A needle hub is locked onto the male Luer cone of a small stopcock by a finger-turned ring, which must spin freely when drawn back, resist loosening when forward, and carry a 35 N pull and 150 N·mm of tightening. Measured forward from the rear wall of a ridge on the port (5.2 mm across, 0.6 long, ramped in front), the cone's tip is at 10.7 mm; behind the wall a 4.8 mm shank runs 4.55 mm back to the valve's barrel, and a handle sweeps past 6.5 mm off the axis. The hub's lugs need a right-hand, two-start thread, 8.0 mm at the root, 7.0 at the crests, lead 5, starting at most 3.2 mm behind the tip, while the ring itself stays 2.1 mm or more behind it; ethanol is wiped over it, and 2,000,000 a year are wanted.

Moulded polycarbonate is tough enough to be pushed over the ridge as a closed ring. The neck bore narrows to 5.0 mm under the thick shoulder, so it catches the ridge by 0.1 mm a side: 1.6 mm², or 22 MPa at 35 N and about 43 MPa at 150 N·mm. A deeper catch would overstress the neck as it snaps on.

In front of that step an 8° cone centres the ring on the ridge, and three 0.025 mm pads rub against loosening. Drawn back 0.35 mm to the barrel, the cone opens by 0.05 mm a side and the pads let go.

The ring is 12.6 mm long. Its front stands 2.3 mm behind the tip and its thread starts 2.8 mm behind, after a 0.5 mm chamfer that leads the lugs in. Eight tapered ribs, 11.2 mm across, give grip and pass 0.9 mm under the handle. The thread is formed on a core that a drive in the mould unscrews at every shot, before the ring is ejected; a loose core, unscrewed by hand, would be too slow for 2,000,000 a year. The cone and its pads are formed on a fixed pin through the middle of that core, drawn out straight, since a turning core would scrape the pads.

The part in build123d (millimetres):

```python
"""Collar, along Z from its rear face toward the cone's tip; when it is forward, the ridge's rear wall is at STOP_Z.

TIP_X and RIDGE_X are measured along the port from the axis of the valve's barrel.
"""

from math import radians, tan
from build123d import *

DRAFT = 1
SLOPE = tan(radians(DRAFT))
PLAY = 0.2
TIP_PROUD = 2.3
PITCH, STARTS, FLANK = 2.5, 2, 25
LEAD = PITCH * STARTS
THREAD_D, THREAD_CREST_D, THREAD_CREST, THREAD_AT, THREAD_LEAD_IN = 8, 7, 0.4, 1.4, 0.5
TIP_X = 20.3
SHANK_D = 4.8
RIDGE_D = 5.2
RIDGE_X = 9.6
COLLAR_LENGTH = 12.6
COLLAR_X = TIP_X - TIP_PROUD - COLLAR_LENGTH
NECK_D, NECK_LENGTH, NECK_BLEND, SHOULDER_Z, FLOOR_Z = 7.2, 3.2, 0.8, 4, 4.7
SKIRT_D, RIM_LENGTH, FRONT_EDGE = 10.2, 0.8, 0.4
RIM_Z = COLLAR_LENGTH - RIM_LENGTH
RIBS, RIB_D, RIB_Z, RIB_ROUND, RIB_REAR_WIDTH, RIB_FRONT_WIDTH = 8, 11.2, 0.9, 1.7, 1, 1.7
NECK_BORE_D, NECK_MOUTH_D, NECK_LEAD_IN = SHANK_D + PLAY, 5.4, 0.5
STOP_Z = RIDGE_X - COLLAR_X  # the bore is narrowest here, where the shoulder backs it as it snaps over the ridge
FRICTION_ANGLE, PADS, PAD_WIDTH, PAD_HEIGHT = 8, 3, 0.8, 0.025  # the cone centres on the ridge, and its pads grip it


def luer_thread(root_d, crest_d, crest, first, length):
    """Both ridges of a lock thread, along Z from 0 to length; one crosses +X at the height first."""
    foot_d = root_d + (root_d - crest_d) / 2
    foot = crest + abs(crest_d - foot_d) * tan(radians(FLANK))
    with BuildPart() as half_turn:
        with BuildSketch(Plane.XZ):
            Polygon((foot_d / 2, -foot / 2), (crest_d / 2, -crest / 2), (crest_d / 2, crest / 2), (foot_d / 2, foot / 2), align=None)
        sweep(path=Edge.make_helix(LEAD, PITCH, root_d / 2), is_frenet=True)
    with BuildPart() as thread:
        with Locations(*[(0, 0, first + n * PITCH) for n in range(-1, int(length / PITCH) + 1)]), PolarLocations(0, STARTS):
            add(half_turn.part)
        split(bisect_by=Plane.XY, keep=Keep.TOP)
        split(bisect_by=Plane.XY.offset(length), keep=Keep.BOTTOM)
    return thread.part


neck_r, skirt_r, rib_r, cone_r = NECK_D / 2, SKIRT_D / 2, RIB_D / 2, RIDGE_D / 2
rim_draft, thread_end = RIM_LENGTH * SLOPE, COLLAR_LENGTH - THREAD_LEAD_IN
with BuildPart() as collar:
    # Grip ribs: round at the rear, wider toward the mouth
    with BuildSketch(Plane.XZ) as crest:
        Polygon((0, RIB_Z), (rib_r - (RIM_Z - RIB_Z) * SLOPE, RIB_Z), (rib_r, RIM_Z),
                (rib_r - rim_draft, COLLAR_LENGTH), (0, COLLAR_LENGTH), align=None)
        fillet(crest.vertices().group_by(Axis.Y)[0].sort_by(Axis.X)[-1], RIB_ROUND)
        fillet(crest.vertices().group_by(Axis.Y)[-1].sort_by(Axis.X)[-1], FRONT_EDGE)
    revolve(axis=Axis.Z)
    with BuildSketch(*[Plane.XZ.rotated((0, 0, n * 360 / RIBS)) for n in range(RIBS)]):
        Polygon((0, 0), (RIB_REAR_WIDTH / 2, 0), (RIB_FRONT_WIDTH / 2, RIM_Z),
                (RIB_FRONT_WIDTH / 2 - rim_draft, COLLAR_LENGTH), (0, COLLAR_LENGTH), align=None)
        mirror(about=Plane.YZ)
    extrude(amount=RIB_D, mode=Mode.INTERSECT)
    # Neck, shoulder and skirt
    with BuildSketch(Plane.XZ) as sleeve:
        Polygon((0, 0), (neck_r, 0), (neck_r + NECK_LENGTH * SLOPE, NECK_LENGTH), (skirt_r - (RIM_Z - SHOULDER_Z) * SLOPE, SHOULDER_Z),
                (skirt_r, RIM_Z), (skirt_r - rim_draft, COLLAR_LENGTH), (0, COLLAR_LENGTH), align=None)
        fillet(sleeve.vertices().group_by(Axis.Y)[1], NECK_BLEND)
        fillet(sleeve.vertices().group_by(Axis.Y)[-1].sort_by(Axis.X)[-1], FRONT_EDGE)
    revolve(axis=Axis.Z)
    # Lead-in, neck bore, stop face, friction cone, and the room for the mating hub with its chamfered mouth
    with BuildSketch(Plane.XZ):
        Polygon((0, 0), (NECK_MOUTH_D / 2, 0), (NECK_BORE_D / 2 + (STOP_Z - NECK_LEAD_IN) * SLOPE, NECK_LEAD_IN),
                (NECK_BORE_D / 2, STOP_Z), (cone_r, STOP_Z), (cone_r + (FLOOR_Z - STOP_Z) * tan(radians(FRICTION_ANGLE)), FLOOR_Z),
                (THREAD_D / 2, FLOOR_Z), (THREAD_D / 2, thread_end), (THREAD_D / 2 + THREAD_LEAD_IN, COLLAR_LENGTH),
                (0, COLLAR_LENGTH), align=None)
    revolve(axis=Axis.Z, mode=Mode.SUBTRACT)
    # Friction pads on the cone
    with BuildSketch(Plane.XY.offset(STOP_Z)):
        with PolarLocations(cone_r - PAD_HEIGHT, PADS):
            Rectangle(PAD_WIDTH, PAD_WIDTH, align=(Align.MIN, Align.CENTER))
    extrude(amount=FLOOR_Z - STOP_Z, taper=FRICTION_ANGLE)
    # Lock thread
    with Locations((0, 0, FLOOR_Z)):
        add(luer_thread(THREAD_D, THREAD_CREST_D, THREAD_CREST, THREAD_AT, thread_end - FLOOR_Z))

result = collar.part
```
